The clutch's two leads end in a plug that mates with the mower harness. Please design its body; 50,000 a year.

Datum: the rear face, where the leads enter, and the line where the two arms of the T meet. The harness socket is T-shaped. It accepts a bar 9.6 wide and 6.2 high above that line, and a stem 6 wide and 9.6 deep below it, to a depth of 24 mm from the rear face. Its latch hooks over the bar, 6.5 mm from the rear face, and needs a step 6 mm wide and 1.2 high.

Two blades, 6.3 x 0.8 mm, come from the front: one lies flat, 2.75 above the line; the other stands upright, 4.8 below it and 0.35 to the left, seen from the rear. Each meets a bought receptacle with a box 7.3 x 2.8 x 10 mm, pushed in from the rear. A stop and a spring lance, each reaching 2.15 mm from the box's centre, hold it both ways.

Outdoors, hosed down, handled by dealers.

Nylon PA6 insulates, is tough enough for a latch, and moulds in one shot.

The outside follows the socket's T and is 24 mm long. It is parted at the latch step, its widest place, and tapers 0.6° both ways, so the front enters easily. The latch step is a wedge: 1.2 mm high and square at 6.5 mm from the rear, then sloping down over about 5.5 mm towards the front so that the socket's latch rides up.

Each receptacle has a cavity of 8 x 4.2 mm from the rear and another from the front, with a neck of 7.6 x 3.1 mm between them, from 13 to 16 mm. The box slides through the neck with 0.3 mm of play. The stop then meets the neck's rear, and the lance springs out in front of it. Cores from both ends form this, with no slides across. The necks are offset 0.35 mm in their cavities, which leaves room for the lance on one side. Walls thin to about 0.6 mm at the front rim.

CAD program (FreeCAD, mm):

```python
"""Connector housing."""

import math

import FreeCAD as App
import Part
from FreeCAD import Vector

MOULD_DRAFT = 0.6
PLUG_L, BAR_W, BAR_H, STEM_W, STEM_H, PLUG_EDGE, PLUG_SHOULDER = 24, 9.6, 6.2, 6, 9.6, 0.6, 1.6
CATCH_Z, CATCH_L, CATCH_W, CATCH_H = 6.5, 8, 6, 1.2
CAVITY = (8, 4.2)
NECK = (7.6, 3.1)
NECK_Z = 13
LEDGE_Z = 16
NECK_OFFSET = 0.35
WAYS = [
    App.Placement(Vector(0, BAR_H / 2, 0), App.Rotation()),
    App.Placement(Vector(0, -STEM_H / 2, 0), App.Rotation(Vector(0, 0, 1), 90)),
]


def rounded(size):
    """A rectangle with rounded corners."""
    x, y = size[0] / 2, size[1] / 2
    return [(x, -y, PLUG_EDGE), (x, y, PLUG_EDGE), (-x, y, PLUG_EDGE), (-x, -y, PLUG_EDGE)]


def section(corners, z, inset=0):
    """The wire through square corners (x, y, radius), counterclockwise, moved inwards by inset."""
    points = [Vector(x, y, z) for x, y, _ in corners]
    arcs = []
    for i, (_, _, radius) in enumerate(corners):
        before = (points[i] - points[i - 1]).normalize()
        after = (points[(i + 1) % len(points)] - points[i]).normalize()
        centre = points[i] + (after - before) * radius
        # outer corners tighten as the wire moves inwards, inner corners open up
        r = radius - inset if before.cross(after).z > 0 else radius + inset
        arcs.append(
            (
                centre - after * r,
                centre + (before - after) * (r / math.sqrt(2)),
                centre + before * r,
            )
        )
    edges = []
    for i, (start, middle, end) in enumerate(arcs):
        edges.append(Part.Arc(start, middle, end).toShape())
        edges.append(Part.LineSegment(end, arcs[(i + 1) % len(arcs)][0]).toShape())
    return Part.Wire(edges)


def drafted(corners, z, length):
    """A solid that starts at z and narrows by the mould draft along its length."""
    inset = abs(length) * math.tan(math.radians(MOULD_DRAFT))
    return Part.makeLoft(
        [section(corners, z), section(corners, z + length, inset)], True, True
    )


def cavity():
    """A terminal's cavity, with the ledge that its lance catches on."""
    back = drafted(rounded(CAVITY), 0, NECK_Z)
    neck = Part.Face(section(rounded(NECK), NECK_Z)).extrude(Vector(0, 0, LEDGE_Z - NECK_Z))
    neck.translate(Vector(0, -NECK_OFFSET, 0))
    front = drafted(rounded(CAVITY), PLUG_L, LEDGE_Z - PLUG_L)
    return back.fuse(neck).fuse(front)


half = [
    (STEM_W / 2, -STEM_H, PLUG_EDGE),
    (STEM_W / 2, 0, PLUG_EDGE),
    (BAR_W / 2, 0, PLUG_EDGE),
    (BAR_W / 2, BAR_H, PLUG_SHOULDER),
]
outline = half + [(-x, y, r) for x, y, r in half[::-1]]

part = drafted(outline, CATCH_Z, -CATCH_Z).fuse(drafted(outline, CATCH_Z, PLUG_L - CATCH_Z))

# the catch for the mating housing's latch
catch = Part.Face(
    Part.makePolygon(
        [
            Vector(-CATCH_W / 2, BAR_H - PLUG_EDGE, CATCH_Z),
            Vector(-CATCH_W / 2, BAR_H + CATCH_H, CATCH_Z),
            Vector(-CATCH_W / 2, BAR_H - PLUG_EDGE, CATCH_Z + CATCH_L),
            Vector(-CATCH_W / 2, BAR_H - PLUG_EDGE, CATCH_Z),
        ]
    )
).extrude(Vector(CATCH_W, 0, 0))
part = part.fuse(catch)

terminal = cavity()
for way in WAYS:
    pocket = terminal.copy()
    pocket.Placement = way
    part = part.cut(pocket)

result = part.removeSplitter()
Part.show(result)
```
